- The turning drum of a hub motor: magnets inside, tyre outside, a cover on each end.
- Datum: tyre's middle plane, z outward.
- Magnet ring with its own steel back: 116 mm outside, from z = −20 to 10, glued. It runs 0.5 mm from the stator.
- Solid tyre for a 132 mm rim; its bore is 129 before stretching. Two ribs inside it, 4 mm high, lie from 3 to 9 mm each side of the middle.
- Covers: 134 mm across, seated at z = ±27, six M4 each on a 124 mm circle. Their 3 mm spigots are 115.9 mm (inner) and 111.9 mm (outer).
- Bearings sit in the covers.
- Torque 30 N m at peak; 1.29 kN in a bump; side forces in turns.
- Wet, gritty. 480 a year.

The 0.5 mm air gap rules here: magnet seat and both cover spigots must be concentric. So the bore only ever gets smaller toward the outer end, 116 mm to z = 10 and 112 mm beyond, and one chucking reaches all of it. The step between them is the magnet ring's stop.

The ring brings its own steel back, so the rim needn't carry flux and can be 6061-T6. It is turned from tube, which wastes less than bar.

Outside it is 132 mm, so the wall over the magnets is 8 mm. The cover screws' circle runs down the middle of it and leaves 2 mm each side of an M4 hole. The holes are 13 mm deep and end 5 mm short of the tyre's grooves.

Those two grooves, 6 mm wide and 4 mm deep, hold the tyre's ribs against side forces. Torque is no problem for the bond: 30 N m is 455 N spread over the whole circumference. A smooth rim would leave all 455 N to the glue and the stretched tyre's grip, so the outside has a diamond knurl of 1 mm pitch from z = −19 to 17, beside the grooves, and the tyre is stretched over it and bonded. Rolling a knurl presses hard on the wall, so it is done before the bore is finished and the screw holes are drilled. The program names the knurl's ends and draws the outside smooth.

CAD program (build123d, mm):

```python
"""Wheel rim."""

import math
from build123d import *

HUB_HALF = 30
HUB_WALL = 3
HUB_SCREW_R = 62
HUB_SCREWS = 6
RIM_HALF = HUB_HALF - HUB_WALL
RIM_R = 66
MAGNET_SEAT_R = 58
RIM_LAND_R = 56
RIM_GROOVES, RIM_GROOVE_R = [(-9, -3), (3, 9)], 62  # the tyre's two ribs lie in them, and the tyre is bonded
RIM_KNURL = (8 - RIM_HALF, RIM_HALF - 10)  # from and to, beside the grooves: diamond, 1 mm pitch; the rim is drawn smooth
STATOR_Z = -20
STATOR_L = 30
DEEP = {"motor": 16, "housing": 15, "stop pin": 11, "limit pin": 11, "clamp": 18, "leg cover": 11, "clip": 11, "hub": 13}  # blind holes
LEAD = 0.5  # lead-in chamfer
WHEEL_RIM = [(MAGNET_SEAT_R, -RIM_HALF, LEAD), (RIM_R, -RIM_HALF, LEAD), *[p for a, b in RIM_GROOVES for p in ((RIM_R, a), (RIM_GROOVE_R, a), (RIM_GROOVE_R, b), (RIM_R, b))],
             (RIM_R, RIM_HALF, LEAD), (RIM_LAND_R, RIM_HALF, LEAD), (RIM_LAND_R, STATOR_Z + STATOR_L), (MAGNET_SEAT_R, STATOR_Z + STATOR_L)]


def chamfered(section):
    """The corner points of a turned section, with its chamfers drawn out."""
    points = []
    for before, here, after in zip(section[-1:] + section[:-1], section, section[1:] + section[:1]):
        for other in (before, after) if len(here) > 2 else ():
            share = here[2] / math.dist(here[:2], other[:2])
            points.append((here[0] + (other[0] - here[0]) * share, here[1] + (other[1] - here[1]) * share))
        if len(here) == 2:
            points.append(here)
    return points


def half_section(section):
    with BuildSketch(Plane.XZ) as sketch:
        Polygon(*chamfered(section), align=None)
    return sketch.sketch


def ring(radius, count, start=0):
    return [(radius * math.cos(math.radians(start + k * 360 / count)), radius * math.sin(math.radians(start + k * 360 / count))) for k in range(count)]


HUB_HOLES = ring(HUB_SCREW_R, HUB_SCREWS)

with BuildPart() as rim:
    revolve(half_section(WHEEL_RIM), Axis.Z)
    with Locations(*[Location((x, y, s * RIM_HALF), (90 - 90 * s, 0, 0)) for s in (1, -1) for x, y in HUB_HOLES]):
        Hole(4 / 2, DEEP["hub"])

result = rim.part
```
